Please design the cover for one side of a pallet truck's tiller foot. It keeps fingers out of the hinge and turns with the foot, indoors, with hands and shoes knocking against it. We need 100 a year and have no money for moulds.

Datum: swivel axis and the foot's top face; x points away from the operator, y outward from the middle plane, where an opposite half meets yours. The hinge axis runs along y at x = -12, z = 35 mm. A 60 mm wide tube stands on it, from x = -43 to -3, and folds 80° toward the operator; its root sweeps a 29 mm radius. The hinge plate's outer face is at y = 39.5, with a radius of 26 mm and a stop-pin lobe that reaches 34.5 mm from the hinge, low on the operator's side. Keep room on that face for an optional sensor, 28 mm across and 12 deep, centred on the hinge, with screw ears that reach 24 mm above and below it. The foot has an M5 thread at x = 28, y = 33. Stay within 85 mm of the swivel axis, or you hit the hood.

At 100 a year, without moulds, this is a print. ASA is tough enough for knocks. The half is printed lying on its flat outer face: its pockets for hinge and sensor open toward the middle plane, which is then the top, so they need little support.

The body runs from x = -47 to 50 mm, stands 77 mm high and reaches y = 62. Its outer edges are rounded by 15 mm for hands and shins. Toward the operator it is open over the tube's whole width, with 1 mm beside the tube and 2 mm behind it, so the tiller can fold down. The two halves alone don't keep fingers out: with the tiller up, they reach through the 62 mm wide opening to the stop pin, and the root closes on it as the tiller folds. With the tiller down, they reach in behind the tube, which closes to 2 mm from the cover as it rises. So a bellows closes the opening all round the tube, sewn from 0.5 mm coated fabric, which takes no mould. Steel strips, 8 x 1 mm, are sewn into its hems and screwed down, so that no finger gets under them. For these the cover has four holes, 2.5 mm wide and 9 mm deep, up its front and over its top, for 3 x 10 mm thread-forming screws with round heads. They stand at y = 44, beside the hinge plate's pocket, because in front of the lobe the wall is under 3 mm. The opposite half needs the same four, mirrored; one strip crosses from half to half behind the tube. The foot needs two M4 threads, 8 mm deep, in its front edge, and the tube two in each side, through its wall into the root; their designers are asked for them. On the tube, the hem's lower edge lies 75 mm above the foot in front and 92 mm behind. The bellows is slipped over the tube before the tiller's head goes on. It must stretch to 76 mm in front with the tiller up, and to 72 mm behind with it down. Four outward pleats, 10 mm deep, give 80 mm and fold to 4 mm, within the 10 mm left between tube and foot. Try one on a truck, with the tiller folded and swung right round, before the rest are ordered. Inside, a pocket follows the hinge plate and its lobe with 1 mm of play. A deeper one, to y = 52.5, takes the sensor and leaves a 9.5 mm wall. Over the lowest 15 mm the rounding thins this wall, down to an edge about 1 mm above the foot, a gap too low for a finger.

One M5 screw holds it, through a 10 mm floor at the bottom of a 10 mm well, where neither the hand nor the tiller meets its head. The joint face stops 0.2 mm short of the middle plane, so the halves don't force each other apart.

CAD program (build123d, mm):

```python
"""Far foot cover. x and y are the brief's; z = 0 is the floor, 357 mm below the foot's top face."""

import math
from build123d import *

CLEAR = {3: 3.4, 4: 4.5, 5: 5.5, 6: 6.6, 8: 9, 10: 11, 12: 13.5, 16: 17.5}  # ISO 273 medium
SWIVEL_X, HINGE_X, HINGE_Z, TILLER_DROP = -805, -817, 392, 80
FOOT_Z = (347, 357)
ROOT_R = 29
CLEVIS_T, CLEVIS_R, CLEVIS_LOBE, CLEVIS_FOOT, CLEVIS_PLAY = 12, 26, 11.5, 20, 0.5
SPRING_R = 23
TILT_SIZE = (28, 12)
ARM_X = -828
ARM_SECTION = (40, 60)
ARM_WALL = 3
FOOT_COVER_SCREW = (28, 33)
HEM_Y, HEM_HOLE = 44, (2.5, 9)  # holes for the screws of the bellows' hem: width and depth
HEM_SCREWS = [(-39.1, 7.9, 225), (-47, 35, 180), (-37, 65.6, 135), (6, 76.3, 81)]  # x, height above the foot, way out in degrees


def polar(r, angle, at=(0, 0)):
    return at[0] + r * math.cos(math.radians(angle)), at[1] + r * math.sin(math.radians(angle))


def facing(at, way):
    """A place whose z points along way."""
    return Plane(origin=at, z_dir=way).location


def outline(*corners):
    """A face through corners (u, v) or (u, v, radius)."""
    with BuildSketch() as sketch:
        with BuildLine():
            Polyline(*[c[:2] for c in corners], close=True)
        make_face()
        for c in corners:
            if len(c) > 2 and c[2]:
                fillet(sketch.vertices().sort_by_distance((c[0], c[1], 0))[0], c[2])
    face = sketch.sketch.face()
    return face if face.normal_at().Z > 0 else -face


def oblong(u, v, radius=0):
    """A rectangle from u[0] to u[1] and v[0] to v[1]."""
    return outline((u[0], v[0], radius), (u[1], v[0], radius), (u[1], v[1], radius), (u[0], v[1], radius))


def block(x, y, z):
    return Solid.make_box(abs(x[1] - x[0]), abs(y[1] - y[0]), abs(z[1] - z[0]), Plane(origin=(min(x), min(y), min(z))))


def revolved(profile, chamfers=()):
    """A body of revolution about z from its half section (r, z); chamfers: (r, z, size) at its corners."""
    with BuildPart() as part:
        with BuildSketch(Plane.XZ) as section:
            with BuildLine():
                Polyline(*profile, close=True)
            make_face()
            for r, z, size in chamfers:
                chamfer(section.vertices().sort_by_distance((r, z, 0))[0], size)
        revolve(axis=Axis.Z)
    return part.part


def cut(shape, places=(Location(),)):
    """Takes shape out of the part at hand, at each place."""
    add([place * shape for place in places], mode=Mode.SUBTRACT)


STOP_ANGLE = 180 + TILLER_DROP / 2
ROOT_Y = ARM_SECTION[1] / 2 - ARM_WALL
CLEVIS_Y = (ROOT_Y + CLEVIS_PLAY, ROOT_Y + CLEVIS_PLAY + CLEVIS_T)


def clevis_outline():
    """About the hinge, with a lobe round the stop pin."""
    stop = polar(SPRING_R, STOP_ANGLE)
    with BuildSketch() as plan:
        Circle(CLEVIS_R)
        add(oblong((-CLEVIS_FOOT, CLEVIS_R), (FOOT_Z[1] - HINGE_Z, 0)))
        with Locations(stop):
            Circle(CLEVIS_LOBE)
        fillet(plan.vertices().filter_by(lambda v: abs(math.dist((v.X, v.Y), stop) - CLEVIS_LOBE) < 0.01 and v.X < -CLEVIS_FOOT + 0.01), 5)
    return plan.sketch.face()


FOOT_SCREW_Z = FOOT_Z[1] + 10
side = 1

x, z, r = HINGE_X - SWIVEL_X, HINGE_Z, HINGE_Z - FOOT_Z[1]
with BuildPart() as cover:
    with BuildSketch(Plane.XZ):
        add(outline((x - r, FOOT_Z[1], r - 8), (50, FOOT_Z[1], 18), (50, z + 50, 52), (x - r, z + 36, r - 1)))
    extrude(amount=62, both=True)
    fillet([e for f in cover.faces().filter_by(Axis.Y) for e in f.edges()], 15)
    slot = ARM_SECTION[1] / 2 + 1
    cut(block((-80, ARM_X + ARM_SECTION[0] / 2 + 2 - SWIVEL_X), (-slot, slot), (300, 500)))
    back, clevis, sensor = x + ROOT_R + 3, CLEVIS_Y[1] + 1, CLEVIS_Y[1] + TILT_SIZE[1] + 1
    cut(block((-80, back), (-slot, slot), (300, z + ROOT_R + 4)))
    with BuildSketch(Plane.XZ):
        add(Pos(x, z) * clevis_outline())
        offset(amount=1)
        add(oblong((x, back), (300, z + CLEVIS_R + 1)))
    extrude(amount=clevis, both=True, mode=Mode.SUBTRACT)
    cut(block((x - TILT_SIZE[0] / 2 - 2, back), (-sensor, sensor), (300, z + CLEVIS_R)))
    cut(block((-80, 80), (side * 0.2, -side * 80), (300, 500)))
    cut(revolved([(0, 300), (CLEAR[5] / 2, 300), (CLEAR[5] / 2, FOOT_SCREW_Z), (5, FOOT_SCREW_Z), (5, 500), (0, 500)]), [Pos(FOOT_COVER_SCREW[0], side * FOOT_COVER_SCREW[1])])
    d, depth = HEM_HOLE
    cut(revolved([(0, -depth), (d / 2, -depth), (d / 2, 2), (0, 2)]),
        [facing((u, side * HEM_Y, FOOT_Z[1] + v), (polar(1, turn)[0], 0, polar(1, turn)[1])) for u, v, turn in HEM_SCREWS])

result = cover.part
```
